In a tabletop foosball game this wall closes one end of the field and holds the goal mouth. Take the field's surface as datum. The wall fills the 267 mm between the side panels and meets a flat, 4 mm foil-faced lid whose outer face is 43.5 mm up; that corner must show no raw edge. Behind the wall, a block at each end offers a glue face 19 mm wide. The ball is 20 mm across and rolls through the mouth into a tray that reaches at least 47 mm to each side of the middle. The goalkeeper's foot can cover 41.5 mm to each side. Shots strike the wall, indoors, and 100,000 are made a year.

The mouth must be wide enough to score in, yet the goalkeeper should be able to guard all of it. I make it 74 mm wide, or 37 mm to each side, inside the foot's 41.5 mm and well inside the tray. It is open at the bottom, so the ball meets no sill, and 33.5 mm high above the field, which a 20 mm ball clears easily.

The wall is 4 mm foil-faced MDF, like the lid, and is sawn with a 45 degree mitre along its top. It is 43.3 mm high, which leaves 0.2 mm over the field. A 10 mm crossbar joins the two halves above the mouth. The mouth is routed, so its upper corners are round, with a radius of 8 mm.

CAD program (CadQuery, mm):

```python
"""Goal wall, lying flat: the face toward the field is at z = 0 and the mitred top edge at y = 0.
y runs down the wall, and the field's surface is at y = 43.5. FIELD_Z and TOP are heights above the side panels' lower edge."""

from math import radians, tan
import cadquery as cq

WIDTH = 285
SIDE = 9
INSIDE = WIDTH - 2 * SIDE
FIELD_Z, FIELD_T = 39, 3
GROOVE_W = 3.2
BOARD, TOP = 4, 82.5  # board thickness; height of the cover
WALL_H = TOP - (FIELD_Z - FIELD_T + GROOVE_W)
WALL_MITRE = 45
GOAL_W, GOAL_DROP, GOAL_R = 74, 10, 8  # width; crossbar below the cover; corner


def slant(length, angle):
    return length * tan(radians(angle))


def board(width, first_mitre, second_mitre):
    """A board of the end box: outer face at z = 0, from y = 0 to its width."""
    return (
        cq.Workplane("YZ")
        .polyline([
            (0, 0),
            (slant(BOARD, first_mitre), -BOARD),
            (width - slant(BOARD, second_mitre), -BOARD),
            (width, 0),
        ])
        .close()
        .extrude(INSIDE / 2, both=True)
    )


def goal_outline():
    """The goal mouth, drawn on past the wall's lower edge."""
    height = WALL_H + GOAL_R
    return (
        cq.Sketch()
        .push([(0, GOAL_DROP + height / 2)])
        .rect(GOAL_W, height)
        .reset()
        .vertices()
        .fillet(GOAL_R)
        .reset()
    )


goal = cq.Workplane("XY").placeSketch(goal_outline()).extrude(-BOARD)
wall = board(WALL_H, WALL_MITRE, 0).cut(goal)

result = wall
```
